The front end of each fender on our robot is a raw sheet edge at shin height. Give it a cap that covers the edge and looks finished.

Datum is the end of the fender's top, at its centre. The sheet is 2 mm thick. Its top is flat for 95 mm across; on both sides a bevel falls 20 mm over 24, with a 4 mm outer bend. The top ends square, but the bevels run on and flare forward, to 25 mm past the end at their lower edge. Under each bevel is an M4 nut, 16 mm down from the crease and 3 past the end. The track's treads pass about 10 mm under the top's outer face; leave them 5. Twenty a year, outdoors, with kicks and stones.

The cap follows a bent sheet on three faces and has a different outline on each, which would take a mould or a lot of milling. For twenty a year I print it in PA12 powder.

It is a 3 mm skin that lies on top and bevels with the sheet's own bend radius. It starts 18 mm behind the edge and follows the flare forward, to 33 mm past the end at its lowest corners, so the bevels' edges are covered too.

A brow hangs 3.5 mm down in front of the top's edge. It hides the 2 mm sheet and leaves the treads about 6 mm. It is 91 wide, 4 less than the flat, to stay out of the bends. Two shallow grooves run across it.

Two M4 screws go through the bevels, where they pull the cap down and inward from both sides.

CAD program (CadQuery, mm):

```python
"""Fender cap."""

import math
import cadquery as cq

SIDES = (1, -1)
CLEAR = {3: 3.4, 4: 4.5, 5: 5.5, 6: 6.6, 8: 9, 10: 11, 12: 12.3}
HULL_X = 147
FENDER_X = 218.5
COVER_T = 2
COVER_R = 2
FENDER_HALF = FENDER_X - HULL_X
FENDER_FLAT = 47.5
FENDER_DROP = 20
CAP_SCREW = (16, 3)  # down the bevel, and past the end
BROW_H = 3.5

FENDER_LINE = [(-FENDER_HALF, -FENDER_DROP), (-FENDER_FLAT, 0), (FENDER_FLAT, 0), (FENDER_HALF, -FENDER_DROP)]  # outer face


def bevel_plane(side):
    """On a fender's bevel: x runs down it from the top crease, z points out."""
    run = FENDER_HALF - FENDER_FLAT
    return cq.Plane((side * FENDER_FLAT, 0, 0), (side * run, 0, -FENDER_DROP), (side * FENDER_DROP, 0, run))


def make_fender_cap():
    """Lies on a fender's end, which it passes along +y; the brow hides the sheet's edge."""
    thickness = 3
    slope = math.atan2(FENDER_DROP, FENDER_HALF - FENDER_FLAT)
    crease_x = FENDER_FLAT + thickness * math.tan(slope / 2)
    end_z = -FENDER_DROP + thickness / math.cos(slope)
    top_line = [(FENDER_HALF, end_z), (crease_x, thickness), (-crease_x, thickness), (-FENDER_HALF, end_z)]
    cap = (
        cq.Workplane("XZ", origin=(0, 40, 0))
        .polyline(FENDER_LINE + top_line)
        .close()
        .extrude(80)
        .edges("|Y")
        .edges(">>Z[-2]")
        .fillet(COVER_R + COVER_T)
        .edges("|Y")
        .edges(">Z")
        .fillet(COVER_R + COVER_T + thickness)
    )
    brow = cq.Workplane("XY", origin=(0, 0.5, -BROW_H)).box(
        2 * FENDER_FLAT - 4, 30, BROW_H, centered=(True, False, False)
    )
    profile = [(-18, 4), (-18, -1), (-6, -11), (16, -22), (34, -22), (25, -7), (13, 4)]
    cap = cap.union(brow).intersect(
        cq.Workplane("YZ").polyline(profile).close().extrude(FENDER_HALF, both=True)
    )
    # two grooves across the brow
    cap = cap.cut(
        cq.Workplane("YZ")
        .pushPoints([(15.3, 1.9), (18.4, -1)])
        .circle(1.2)
        .extrude(FENDER_FLAT - 8, both=True)
    )
    for side in SIDES:
        cap = cap.cut(
            cq.Workplane(bevel_plane(side))
            .center(CAP_SCREW[0], side * CAP_SCREW[1])
            .circle(CLEAR[4] / 2)
            .extrude(4, both=True)
        )
    return cap


result = make_fender_cap()
```
